A rope turns this wheel, and the wheel lifts the upper arm of a force-feedback arm. The arm hangs from its base. Distances count outward from the cheek plate, angles downward from level.

- Shaft end: 15 mm with two flats 12 mm apart, parallel to the arm, from 0 to 13.5 mm. An 18.8 mm washer and an M4 screw hold the wheel.
- Shaft bearing: 15 x 28 x 7 mm, flush with the cheek plate's face at 0. The hub presses on its inner ring, 19 mm across, and must touch nothing else there.
- Rope: 0.8 mm, centre at 88.4 mm radius, mean level 9 mm. Both ends sit in an anchor block of 30 x 14 x 6 mm, pushed 6 mm inward by an M4 screw and locked by two M3 screws 11 mm apart.
- A balancing cord pulls 2.3 N per mm toward a spool 78 mm straight above the axis. It must balance 8.3, 9.9 or 12 N m. Its roller starts at 18 mm. If the arm is stood upright on its base, the spool lies below the axis, and the cord's peg moves to the opposite side of the wheel, at the middle radius.
- Arm travel: -5° to 100°. Rubber buffers, 20 mm across and 10 mm high, stand on the cheek at 42 mm radius, at -26.5° and 121.5°.
- Torque to the arm: 27 N m, reversing.
- 40 a year.

Rope, balancing cord and end stops all act on this wheel, so it is one milled piece of 6061, 176 mm across and 13.5 mm thick, plus a hub that stands 2.5 mm out toward the cheek.

The inner face is hollowed 8.5 mm deep, leaving a 5 mm web and a 6 mm rim. The buffers run in that hollow. One 10 mm rib along the arm meets them: half the rib plus the buffer's radius is 15 mm, or 21° at 42 mm radius, so contact comes at -5.6° and 100.6°.

The same rib gives depth for the cord peg's M5 threads. Their radii follow from the moments: 9.9 N m / (2.3 x 78) = 55 mm, and likewise 46 and 67 mm. The thread for the upright arm, opposite at 55 mm, has no rib behind it: it goes through the 5 mm web, which is as deep as the screw is thick.

A notch in the rim takes the rope anchor. A lug in its middle holds the tension screw, and rounded corners lead both rope ends inward.

The hub's flats are 0.03 mm tight, so a reversing torque finds no play. Five 36 mm holes save weight.

The part in CadQuery (millimetres):

```python
"""Shoulder drum. z runs outward along the axis, with the cheek plate's face at z = 42; the arm lies along +y."""

from math import cos, radians, sin, sqrt
import cadquery as cq

MOTOR_FLANGE = 4
ROPE = 0.8
ROPE_Z = 13
NOTCH_W, NOTCH_FROM, NOTCH_IN, NOTCH_BEND, LUG_W, LUG_IN = 38, 9.5, 31, 5, 10, 8  # depths count from the rim
ANCHOR_IN = 20
ANCHOR_T = 6
ANCHOR_SCREW_Y = 5.5
ANCHOR_ROPE_Y = 12
JOINT_BEARING = (15, 28, 7)
CHEEK_OUT = 42
DRUM_R, DRUM_IN, DRUM_WEB, DRUM_HUB, DRUM_OUT, DRUM_FLATS, DRUM_RIB = 88, 44.5, 53, 56, 58, 12, 10
SHOULDER_PEG_RS = (46, 55, 67)
WASHER_D = 18.8
THREAD_PITCH = {2: 0.4, 2.5: 0.45, 3: 0.5, 4: 0.7, 5: 0.8, 6: 1, 8: 1.25}
HUB_TIGHT = 0.03


def level_plane(z):
    return cq.Workplane("XY", origin=(0, 0, z))


def polar(r, angle):
    return (r * cos(radians(angle)), r * sin(radians(angle)))


def two_flats(z, d, across, depth):
    """A round with two flats across x, the drive of every hub."""
    return (
        level_plane(z).circle(d / 2).extrude(depth)
        .intersect(level_plane(z).rect(across, 2 * d).extrude(depth))
        .edges("|Z").fillet(2.1)
    )


def drive_socket(z, d, across, depth, over=-HUB_TIGHT):
    """Tight on its tang, and drawn on by the end screw, so that a reversing torque finds no play."""
    return two_flats(z, d + over, across + over, depth)


DRUM_ROPE_Z = CHEEK_OUT - MOTOR_FLANGE + ROPE_Z
ANCHOR_SCREWS = [side * ANCHOR_SCREW_Y for side in (-1, 1)]


def rope_notch(body, radius, level, underside):
    """Both ends of the rope turn in from the rim to their anchor; the lug between them carries the tension screw."""
    floor = level - ANCHOR_T / 2
    height = 3 * ANCHOR_T
    plane = level_plane(floor)
    mouth = plane.center(radius, 0).rect(2 * ANCHOR_IN, 2 * ANCHOR_ROPE_Y + ROPE).extrude(height)
    pocket = (
        plane.center(radius - (NOTCH_FROM + NOTCH_IN) / 2, 0)
        .rect(NOTCH_IN - NOTCH_FROM, NOTCH_W).extrude(height)
        .edges("|Z").fillet(3.3)
    )
    rim = (
        plane.circle(radius + 0.01).extrude(height)
        .cut(mouth)
        .edges("|Z").filter(lambda e: e.Center().x > radius - 3).fillet(NOTCH_BEND)
        .cut(pocket)
    )
    lug = plane.center(radius, 0).rect(2 * LUG_IN, LUG_W).extrude(height).edges("|Z").fillet(1)
    notch = (
        plane.center(radius, 0).rect(2 * NOTCH_IN + 2, NOTCH_W + 2).extrude(height)
        .cut(lug)
        .cut(rim)
    )
    tension_screw = cq.Workplane("YZ", origin=(radius, 0, level)).circle(4 / 2).extrude(-LUG_IN)
    anchor_screws = (
        plane.pushPoints([(radius - ANCHOR_IN, y) for y in ANCHOR_SCREWS])
        .circle(3 / 2).extrude(underside - floor)
    )
    return body.cut(notch).cut(tension_screw).cut(anchor_screws)


side = 1
peg_rs = SHOULDER_PEG_RS

# recess between the hub, the rim, the rib and the land under the rope notch
recess_r, hub_r = DRUM_R - 6, 14
rib_x = DRUM_RIB / 2
rib_top = side * sqrt(recess_r**2 - rib_x**2)
rib_foot = side * sqrt(hub_r**2 - rib_x**2)
land_x = DRUM_R - NOTCH_IN - 4
land_y = side * (NOTCH_W / 2 + 4)
land_end = sqrt(recess_r**2 - land_y**2)
recess = (
    level_plane(DRUM_IN)
    .moveTo(rib_x, rib_top)
    .threePointArc(polar(recess_r, side * 45), (land_end, land_y))
    .lineTo(land_x, land_y)
    .lineTo(land_x, -land_y)
    .lineTo(land_end, -land_y)
    .threePointArc((-recess_r, 0), (-rib_x, rib_top))
    .lineTo(-rib_x, rib_foot)
    .threePointArc((0, -side * hub_r), (rib_x, rib_foot))
    .close()
    .extrude(DRUM_WEB - DRUM_IN)
    .edges("|Z").fillet(7)
)

part = (
    level_plane(DRUM_IN).circle(DRUM_R).extrude(DRUM_OUT - DRUM_IN)
    .cut(recess)
    .union(level_plane(CHEEK_OUT).circle(19 / 2).extrude(DRUM_IN - CHEEK_OUT))
    .cut(
        cq.Workplane("XY")
        .pushPoints([polar(56, a) for a in (45, 135, 180, 225, 315)])
        .circle(36 / 2).extrude(DRUM_OUT)
    )
    # the end washer lies below the cord's roller
    .cut(level_plane(DRUM_HUB).circle((WASHER_D + 0.6) / 2).extrude(DRUM_OUT - DRUM_HUB))
    .cut(drive_socket(CHEEK_OUT, JOINT_BEARING[0], DRUM_FLATS, DRUM_HUB - CHEEK_OUT))
)
part = rope_notch(part, DRUM_R, DRUM_ROPE_Z, DRUM_IN)

pegs = level_plane(DRUM_OUT).pushPoints([(0, side * r) for r in peg_rs])
pitch = THREAD_PITCH[5]
part = (
    part
    .cut(pegs.circle(5 / 2).extrude(-7))
    .cut(pegs.circle((5 - pitch) / 2).extrude(-(7 + 2 * pitch)))
    # the cord peg's place when the arm stands upright
    .cut(level_plane(DRUM_OUT).center(0, -side * peg_rs[1]).circle(5 / 2).extrude(DRUM_WEB - DRUM_OUT))
)

result = part
```
